- Job: the bellows suction cup of a packaging gripper. It seals on cartons, bags and sheet, draws them up and holds them.
- Datum: the underside of the fitting's 7 mm hexagon; depths run down from it.
- Fitting: 4.2 mm stem to 8 mm deep, then a 5 mm barb ending at 10 mm. The cup seals on the stem, stops on the hexagon and comes off by hand, but not at 9 N.
- Room: 18 mm across, 21 mm deep.
- Load: 0.2 kg at 60 kPa vacuum, with a safety factor of two; 4.5 N square to the work and 3.7 N along it at 90 kPa.
- Motion: starts to seal at 20 kPa, draws up 5 mm empty at 90 kPa, leans 15 degrees, springs back when vented.
- Surroundings: dry, 15 to 40 °C, abrasive card dust; no residue on the work.
- Quantity: 50,000 a year, as a cheap wear part.

Vacuum must fold this part while the payload pulls it open, so the wall has to be thin and soft. I injection mould it in thermoplastic polyurethane of 60 Shore A, which resists wear on card, with 0.6 mm flanks.

Two folds at 3.65 mm pitch and a flared lip give about 5.6 mm of travel in a height of 18.5 mm. A third fold would make it 22.2 mm, too deep for the room. Beads on the crests stiffen the hoop against caving in.

The 16 mm lip thins toward its edge to seal early. Six 0.2 mm dots on its back keep it from sticking to the fold above.

A 3.8 mm bore stretches over the stem and seals there. Below it, a 5.3 mm recess catches the barb on a step, since friction alone falls just short of 9 N. The recess opens downward by 5 degrees a side, to sit loose on the mould's ejector sleeve.

CAD program (CadQuery, mm):

```python
"""Cup. Z runs up from the sealing edge; the hexagon's underside, from which the brief's depths run down, is at z = HEIGHT."""

from math import cos, radians, tan
import cadquery as cq

HEIGHT = 18.5  # the flat top face bears the 0.1 high mark of the pin gate
NECK_D = 9
BORE_D = 3.8  # without draft: all of it stretches by a tenth over a 4.2 mm stem and seals there
BORE_LENGTH = 8
BARB_SEAT_D = 5.3  # recess for a 5 mm barb; its step carries the load
CEILING_DEPTH = 10  # from the top face to the chamber
CEILING_D = 8.4  # the stiff shoulder thins from here to the upper crest
DRAFT = 5  # of the barb seat, so that the cup lies loose on the ejector sleeve that forms it
SHOULDER_R = 2.5
CREST_D = 13.9
LOWER_CREST_Z = 4.15
FOLD_PITCH = 3.65
FLANK_ANGLE = 35
BEAD_R = 0.45  # the bead on each crest stiffens the hoop
BEAD_BLEND_R = 0.4
UPPER_WAIST_R = 0.4
LOWER_WAIST_R = 0.6
WALL = 0.6  # of the flanks: thin enough for the vacuum to close the folds with the payload on
INNER_R = 0.3  # inside corners
LIP_D = 16
LIP_ANGLE = 27
RIM_HEIGHT = 0.45
SEAL_D = 15.9
SEAL_ANGLE = 22  # the sealing face is flatter than the back, so the lip thins to its edge
DOT_COUNT = 6  # evenly spaced
DOT_CIRCLE_D = 13
DOT_D = 0.9
DOT_HEIGHT = 0.2


def slope(angle):
    return tan(radians(angle))


def meet(a, a_angle, b, b_angle):
    """Where two cones meet in the half section, each given by a point (radius, z) and its angle."""
    r = (b[1] - a[1] + slope(a_angle) * a[0] - slope(b_angle) * b[0]) / (slope(a_angle) - slope(b_angle))
    return r, a[1] + slope(a_angle) * (r - a[0])


def corners(*points):
    """Selector of the sketch's vertices at these points."""
    first, *others = [cq.selectors.NearestToPointSelector((r, z, 0)) for r, z in points]
    for other in others:
        first = first + other
    return first


UPPER_CREST_Z = LOWER_CREST_Z + FOLD_PITCH
RIM = (LIP_D / 2, RIM_HEIGHT)
SEAL_EDGE = (SEAL_D / 2, 0)
BEAD_ROOTS = [(CREST_D / 2 - BEAD_R, z + side * BEAD_R) for z in (LOWER_CREST_Z, UPPER_CREST_Z) for side in (-1, 1)]
LOWER_WAIST = meet(RIM, -LIP_ANGLE, BEAD_ROOTS[0], FLANK_ANGLE)
UPPER_WAIST = meet(BEAD_ROOTS[1], -FLANK_ANGLE, BEAD_ROOTS[2], FLANK_ANGLE)
SHOULDER = (NECK_D / 2, BEAD_ROOTS[3][1] + (BEAD_ROOTS[3][0] - NECK_D / 2) * slope(FLANK_ANGLE))


def outer_section():
    """Half section of the outside: lip, two beaded folds, shoulder and neck."""
    return (
        cq.Sketch()
        .segment(BEAD_ROOTS[3], SHOULDER)
        .segment(SHOULDER, (NECK_D / 2, HEIGHT))
        .segment((NECK_D / 2, HEIGHT), (0, HEIGHT))
        .segment((0, HEIGHT), (0, 0))
        .segment((0, 0), SEAL_EDGE)
        .segment(SEAL_EDGE, RIM)
        .segment(RIM, LOWER_WAIST)
        .segment(LOWER_WAIST, BEAD_ROOTS[0])
        .arc(BEAD_ROOTS[0], (CREST_D / 2, LOWER_CREST_Z), BEAD_ROOTS[1])
        .segment(BEAD_ROOTS[1], UPPER_WAIST)
        .segment(UPPER_WAIST, BEAD_ROOTS[2])
        .arc(BEAD_ROOTS[2], (CREST_D / 2, UPPER_CREST_Z), BEAD_ROOTS[3])
        .assemble()
        .reset().vertices(corners(LOWER_WAIST)).fillet(LOWER_WAIST_R)
        .reset().vertices(corners(UPPER_WAIST)).fillet(UPPER_WAIST_R)
        .reset().vertices(corners(SHOULDER)).fillet(SHOULDER_R)
        .reset().vertices(corners(*BEAD_ROOTS)).fillet(BEAD_BLEND_R)
        .reset()
    )


def air_section():
    """Half section of the air way: sealing face, two chambers, barb seat and bore."""
    drop = WALL / cos(radians(FLANK_ANGLE))
    flanks = [(r, z + side * drop) for (r, z), side in zip(BEAD_ROOTS, (1, -1, 1, -1))]
    lower_waist = meet(SEAL_EDGE, -SEAL_ANGLE, flanks[0], FLANK_ANGLE)
    lower_groove = meet(flanks[0], FLANK_ANGLE, flanks[1], -FLANK_ANGLE)
    upper_waist = meet(flanks[1], -FLANK_ANGLE, flanks[2], FLANK_ANGLE)
    upper_groove = meet(flanks[2], FLANK_ANGLE, flanks[3], -FLANK_ANGLE)
    ceiling_z, step_z = HEIGHT - CEILING_DEPTH, HEIGHT - BORE_LENGTH
    ceiling = (CEILING_D / 2, ceiling_z)
    seat_mouth = (BARB_SEAT_D / 2 + (step_z - ceiling_z) * slope(DRAFT), ceiling_z)
    seat_corner = (BARB_SEAT_D / 2, step_z)
    bore_end = (BORE_D / 2, step_z)
    return (
        cq.Sketch()
        .polygon([(0, 0), SEAL_EDGE, lower_waist, lower_groove, upper_waist, upper_groove, ceiling,
                  seat_mouth, seat_corner, bore_end, (BORE_D / 2, HEIGHT), (0, HEIGHT), (0, 0)])
        .reset().vertices(corners(lower_waist)).fillet(LOWER_WAIST_R + WALL)
        .reset().vertices(corners(upper_waist)).fillet(UPPER_WAIST_R + WALL)
        .reset().vertices(corners(lower_groove, upper_groove, ceiling, seat_mouth, seat_corner)).fillet(INNER_R)
        .reset()
    )


dome_r = (DOT_D ** 2 / 4 + DOT_HEIGHT ** 2) / (2 * DOT_HEIGHT)
dot_z = RIM_HEIGHT + (LIP_D - DOT_CIRCLE_D) / 2 * slope(LIP_ANGLE)

cup = cq.Workplane("XZ").placeSketch(outer_section()).revolve(360, (0, 0), (0, 1))

# Domed dots on the back of the lip, under the lower bead
dot = (
    cq.Workplane("XY")
    .sphere(dome_r, angle1=0)
    .translate((0, 0, DOT_HEIGHT - dome_r))
    .rotate((0, 0, 0), (0, 1, 0), LIP_ANGLE)
    .translate((0, 0, dot_z))
    .val()
)
dots = (
    cq.Workplane("XY")
    .polarArray(DOT_CIRCLE_D / 2, -90, 360, DOT_COUNT)
    .eachpoint(lambda loc: dot.moved(loc))
)
air = cq.Workplane("XZ").placeSketch(air_section()).revolve(360, (0, 0), (0, 1))

result = cup.union(dots).cut(air)
```
